Each end of a shopping cart's handle is covered by a plastic cap with a hole, through which a screw is fitted. This part closes the hole afterwards. Depths are from the cap's outer face.

- The hole is 13.5 mm in diameter, and its mouth flares to 14.3 mm.
- The cap's wall is 2.4 mm thick. Behind it is a free space down to a steel tube at 3.5 mm.
- The screw's head stands on that tube in the middle of the hole. It is 10.5 mm across, and its top is 0.2 mm below the cap's face.
- The part goes in by thumb, without tools, and must survive being fitted once.
- It should be hard for a child's fingers to pick out, and stand no more than 1.5 mm proud.

Quantity: 40,000 a year. It sees rain, sunlight and wash water.

The screw's head fills the middle of the hole, so the plug can only hold on in the narrow ring around it. I give it a 15 mm disc, 1 mm thick, and six legs that pass round the head with 0.7 mm to spare.

Behind the wall there is only 1.1 mm of depth for a catch. The legs are 3.3 mm long, 0.2 mm short of the tube, and their barbs grip 0.3 mm behind the wall's edge. The tips start 0.3 mm inside the hole, which with its flared mouth leads them in.

Such short legs are strained hard. They are 0.7 mm thick, but curved across their width, which puts their outer face 0.52 mm from the neutral axis and their inner corners 0.64 mm. Bent by 0.3 mm over 2.5 mm, they see up to 3 × 0.52 × 0.3 / 2.5² = 7.5% outside and 3 × 0.64 × 0.3 / 2.5² = 9% at those corners. Polypropylene can bear that once, though it comes near its yield; a stiffer plastic might crack. Slits 2 mm wide let each leg bend by itself.

The plug is injection moulded. Two slides form the undercuts above the barbs, so these needn't be torn out of the tool.

The model, in CadQuery:

```python
"""Trim plug. Its legs pass round the screw's head and snap behind the cap's wall; z = 0 is the underside of its own head."""

import math
import cadquery as cq

ACCESS = 13.5
CAP_LIP = 2.4
PLUG_D, PLUG_T, PLUG_WALL, PLUG_LEGS, PLUG_SLIT, PLUG_BARB = 15, 1, 0.7, 6, 2, 0.4
PLUG_LENGTH, PLUG_PLAY, PLUG_LEAD = 3.3, 0.1, 0.3  # the legs' tips are chamfered to lie this far inside the hole
PLUG_R, BARB_Z = ACCESS / 2 - PLUG_PLAY, -CAP_LIP - PLUG_PLAY

r, bore, tip = PLUG_R, PLUG_R - PLUG_WALL, -PLUG_LENGTH
plug = (
    cq.Workplane("XZ")
    .polyline([(0, PLUG_T), (0, 0), (bore - 0.05, 0), (bore, tip), (ACCESS / 2 - PLUG_LEAD, tip), (r + PLUG_BARB, BARB_Z), (r, BARB_Z), (r, 0),
               (PLUG_D / 2, 0), (PLUG_D / 2 - 0.1, PLUG_T)])
    .close()
    .revolve(360, (0, 0, 0), (0, 1, 0))
    .edges(cq.selectors.RadiusNthSelector(0))  # the legs' root, inside
    .fillet(PLUG_WALL / 2)
)

slit_top = PLUG_SLIT / 2 - PLUG_LENGTH / math.tan(math.radians(88))
slit = (
    cq.Workplane("YZ")
    .polyline([(-PLUG_SLIT / 2, tip), (PLUG_SLIT / 2, tip), (slit_top, 0), (-slit_top, 0)])
    .close()
    .extrude(ACCESS)
)
for n in range(PLUG_LEGS):
    plug = plug.cut(slit.rotate((0, 0, 0), (0, 0, 1), n * 360 / PLUG_LEGS))

result = plug
```
